Insulating drum that carries a small motor's commutator. Heights run from its rear thrust face.

- Shaft: 3.17 mm, with a 3.3 mm knurl from 1.85 mm on. The drum turns with it at 20,000 rpm.
- Three copper segments, 7.6 mm across outside, 0.5 mm thick, 110° each, from 1.65 to 10.25 mm. Claws at both ends curl in to 2.4 mm from the axis, between 0.45 and 11.45 mm.
- Each segment has a wire hook that stands outwards at 11.75 mm and is closed with a hot electrode.
- Brushes 4 mm wide run at 4.05 mm; the cap carrying them slides on from the rear. Left free, their springs would close them 4.1 mm further in, so two pins hold them apart until the cap is home.
- A nylon washer runs on the thrust face.
- The core's coated end is at 17.55 mm. Beyond 14.5 mm, wire comes within 2.63 mm of the axis.
- Axial push on the shaft: 100 N rearwards.
- 200,000 a year.

The hooks are closed hot, which would soften a thermoplastic and let the segments shift. The drum is phenolic, moulded round the three segments in one shot so that it closes over their claws.

Phenolic splits if it is forced over a knurl. The bore is therefore reamed to 3.33 mm, 0.03 mm over the knurl, and bonded.

The drum is 7.6 mm across, flush with the copper. Between segments it is slotted 0.4 mm deep and about 0.66 mm wide, so the brushes never ride on phenolic. The pins keep the sprung brushes clear of the drum's end as the cap goes on; the 0.4 mm chamfer at the rear edge only guides a brush that hangs less than 0.4 mm low.

Past the hooks it narrows to a 5.2 mm spacer, inside the nearest wire, and runs on to the core. If the bond let go, the core would still push the drum against its washer. The 100 N then makes about 8 MPa in the spacer. Half a degree of draft lets it leave the mould, and a 0.4 mm fillet eases its root.

The part in FreeCAD (millimetres):

```python
"""Commutator base. Z runs forward along the shaft; the rear thrust face lies at Z = 2.15, so the brief's heights are Z less 2.15."""

import FreeCAD as App
import Part
from FreeCAD import Vector
from math import asin, cos, radians, sin, tan

DRAFT = 0.5
LEAN = tan(radians(DRAFT))
MAGNET_Z = 18
PLATE_T = 1
PLATE_Z = 1
REAR_BOSS_H = 4
CAP_Z = PLATE_Z + PLATE_T
BASE_BORE = 3.33
BUSH_L = 3.5
WASHER_T = 0.5
END_PLAY = 0.3
REAR_BUSH_Z = CAP_Z - REAR_BOSS_H
REAR_WASHER_Z = REAR_BUSH_Z + BUSH_L + END_PLAY / 2
POLES = 3
CORE_Z = MAGNET_Z + 2
COAT_T = 0.3  # epoxy between core and wire
COPPER_D = 0.7
COMM_D, SEGMENT_T, SEGMENT_ARC, SEGMENT_Z, SEGMENT_L = 7.6, 0.5, 110, 3.8, 8.6
COMM_R, SLEEVE_R, SHOULDER_Z = COMM_D / 2, COMM_D / 2 - SEGMENT_T, SEGMENT_Z + SEGMENT_L
CLAW_PITCH, CLAW_W, CLAW_L, CLAW_R, CLAW_SPAN = 3, 0.8, 1.2, 4.5, 4.6  # two claws at each end of a segment curl into the phenolic
HOOK_Z, HOOK_W, HOOK_R = 13.9, 1.4, COPPER_D / 2  # closed on the bare copper
BASE_Z, BASE_END, BASE_CHAMFER, SPACER_D, UNDERCUT = REAR_WASHER_Z + WASHER_T, HOOK_Z + HOOK_R, 0.4, 5.2, 0.4

ORIGIN, AXIS = Vector(0, 0, 0), Vector(0, 0, 1)


def polygon(points):
    """A closed wire through (x, z) points on XZ."""
    return Part.makePolygon([Vector(x, 0, z) for x, z in points + points[:1]])


def turned(section, arc=360, at=0):
    """A solid of revolution, over an arc about the angle at, from a closed section on XZ."""
    return Part.Face(section).revolve(ORIGIN, AXIS, arc).rotated(ORIGIN, AXIS, at - arc / 2)


def commutator_form():
    """The moulded commutator: slotted between its segments, with a lead-in for the brushes and a spacer that meets the core."""
    bore, floor, end = BASE_BORE / 2, COMM_R - UNDERCUT, CORE_Z - COAT_T
    section = polygon([
        (bore, BASE_Z), (COMM_R - BASE_CHAMFER, BASE_Z), (COMM_R, BASE_Z + BASE_CHAMFER), (COMM_R, BASE_END), (SPACER_D / 2, BASE_END),
        (SPACER_D / 2 - LEAN * (end - BASE_END), end), (bore, end),
    ])
    form = turned(section, at=180)  # the seam falls in a slot
    form = form.makeFillet(0.4, [
        e for e in form.Edges
        if isinstance(e.Curve, Part.Circle) and abs(e.Curve.Radius - SPACER_D / 2) < 1e-4
    ])
    for k in range(POLES):
        slot = polygon([
            (floor - LEAN * SHOULDER_Z, 0), (COMM_D, 0), (COMM_D, SHOULDER_Z), (floor, SHOULDER_Z),
        ])
        form = form.cut(turned(slot, arc=360 / POLES - SEGMENT_ARC, at=360 / POLES * k))
    return form


def hook():
    """The room that a segment's hook takes, filled within its bend."""
    bend = HOOK_R + SEGMENT_T
    y = -HOOK_W / 2
    a, b = Vector(SLEEVE_R, y, SHOULDER_Z), Vector(SLEEVE_R, y, HOOK_Z)
    top = Vector(SLEEVE_R + bend, y, HOOK_Z + bend)
    c, d = Vector(SLEEVE_R + 2 * bend, y, HOOK_Z), Vector(SLEEVE_R + 2 * bend, y, SHOULDER_Z)
    section = Part.Wire([
        Part.LineSegment(a, b).toShape(),
        Part.Arc(b, top, c).toShape(),
        Part.LineSegment(c, d).toShape(),
        Part.LineSegment(d, a).toShape(),
    ])
    return Part.Face(section).extrude(Vector(0, HOOK_W, 0))


def claw_form(r, arc=360):
    """All that lies under the segment's inside or outside, which curl inward at both ends."""
    curl, half = CLAW_R - COMM_R + r, CLAW_SPAN / 2
    a = asin(r / curl)
    x, z = curl * sin(a / 2), half + curl * cos(a / 2)
    corner = half + curl * cos(a)
    middle = SEGMENT_Z + SEGMENT_L / 2
    bottom, top = Vector(0, 0, middle - half - curl), Vector(0, 0, middle + half + curl)
    lower, upper = Vector(r, 0, middle - corner), Vector(r, 0, middle + corner)
    section = Part.Wire([
        Part.Arc(bottom, Vector(x, 0, middle - z), lower).toShape(),
        Part.LineSegment(lower, upper).toShape(),
        Part.Arc(upper, Vector(x, 0, middle + z), top).toShape(),
        Part.LineSegment(top, bottom).toShape(),
    ])
    return turned(section, arc)


def make_segment():
    outline = Part.makeBox(COMM_D, COMM_D, SEGMENT_L, Vector(0, -COMM_D / 2, SEGMENT_Z))
    outline = outline.multiFuse([
        Part.makeBox(COMM_D, CLAW_W, SEGMENT_L + 2 * CLAW_L, Vector(0, y - CLAW_W / 2, SEGMENT_Z - CLAW_L))
        for y in (-CLAW_PITCH / 2, CLAW_PITCH / 2)
    ]).removeSplitter()
    return claw_form(COMM_R, SEGMENT_ARC).cut(claw_form(SLEEVE_R)).common(outline).fuse(hook())


base = commutator_form()
segment = make_segment()
for k in range(POLES):
    base = base.cut(segment.rotated(ORIGIN, AXIS, 180 / POLES + 360 / POLES * k))

result = base.removeSplitter()
Part.show(result)
```
